- Anchors the lower end of a lift's gas spring beside a crawler's open channel.
- Datum: the spring's lower pin axis; x rearward, z up; y is the distance left of the crawler's middle plane.
- Spring: eye centred at y = 38, 3.6 thick, 10.8 across, hole 6.1. It pushes 60 N, rearward and down, while its line swings from 18 to 67 degrees above level, toward the front.
- Chassis: flat floor at z = -6, upright wall at x = 31, M4 thread in the floor at x = 27, y = 34.5.
- Room: y from 30 to 44; the lift's arm turns above z = 12.
- It must come out upward, with the neighbouring side cover left in place.
- Water and sand collect here.
- Yearly need: 150.

With the lift folded, 57 of the spring's 60 N push rearward, so I let the chassis wall take them. The foot's heel butts on that wall, and its single M4 screw only has to hold the piece down. That screw goes in from above. The foot comes out upward too, but not straight, as the arm leaves it only 6 mm to rise: with the lift raised and the screw out, it is slid forward from under the arm, against the spring, and then lifted.

The base is 7 thick and 37 long. At the front it rises to a lug 12 high round the pin. A slot 4.2 wide, open to the front and cut through the full height, lets the eye swing through its whole range. Sand drops through it only as far as the chassis floor, and has to be rinsed out at the front. The eye keeps 0.6 above the chassis floor. A 6 mm pin pressed across the slot is held on both sides of the eye.

At 13 wide it has half a millimetre free on each side of its space. It is milled from a block of 6061; the load is small and the shape is one profile with a slot and two holes.

The model, in CadQuery:

```python
"""Left spring foot. Left is -y here, so the brief's y = 38 lies at y = -38; the right foot is modelled, then mirrored."""

import cadquery as cq

RAMP_FLOOR = 84
BULKHEAD = -27
STRUT_FOOT = (-58, 90)
STRUT_Y = 38
STRUT_EYE = 3.6
STRUT_FOOT_IN, STRUT_FOOT_OUT, STRUT_FOOT_T, STRUT_FOOT_SCREW = 30.5, 43.5, 7, (-31, 34.5)  # each spring stands in a foot that butts on the bulkhead and comes out upward, with the side cover left on
CLEAR = {1.6: 1.8, 2: 2.4, 2.5: 2.9, 3: 3.4, 4: 4.5, 5: 5.5, 6: 6.6}
TIGHT = 0.01

STRUT_RISE, STRUT_FOOT_SLOT = STRUT_FOOT[1] - RAMP_FLOOR, 13


def make_right_spring_foot():  # x and z from the spring's pin
    heel = BULKHEAD - STRUT_FOOT[0]
    top = STRUT_FOOT_T - STRUT_RISE
    foot = (
        cq.Workplane("XZ", origin=(0, STRUT_FOOT_OUT, 0))
        .polyline([
            (-STRUT_RISE, -STRUT_RISE),
            (heel, -STRUT_RISE),
            (heel, top),
            (2 * STRUT_RISE, top),
            (STRUT_RISE / 2, STRUT_RISE),
            (-STRUT_RISE, STRUT_RISE),
        ])
        .close()
        .extrude(STRUT_FOOT_OUT - STRUT_FOOT_IN)
        .edges(cq.selectors.NearestToPointSelector((2 * STRUT_RISE, (STRUT_FOOT_IN + STRUT_FOOT_OUT) / 2, top)))
        .fillet(6)
        .edges("|Y and >Z")
        .fillet(5)
    )
    slot = (
        cq.Workplane("XY")
        .box(2 * STRUT_FOOT_SLOT, STRUT_EYE + 0.6, 2 * STRUT_RISE)
        .translate((-STRUT_RISE, STRUT_Y, 0))
    )
    pin = (
        cq.Workplane("XZ", origin=(0, STRUT_FOOT_OUT, 0))
        .circle((6 - TIGHT) / 2)
        .extrude(STRUT_FOOT_OUT)
    )
    screw = (
        cq.Workplane("XY", origin=(STRUT_FOOT_SCREW[0] - STRUT_FOOT[0], STRUT_FOOT_SCREW[1], 0))
        .circle(CLEAR[4] / 2)
        .extrude(2 * STRUT_RISE, both=True)
    )
    return foot.cut(slot).cut(pin).cut(screw)


result = make_right_spring_foot().mirror("XZ")
```
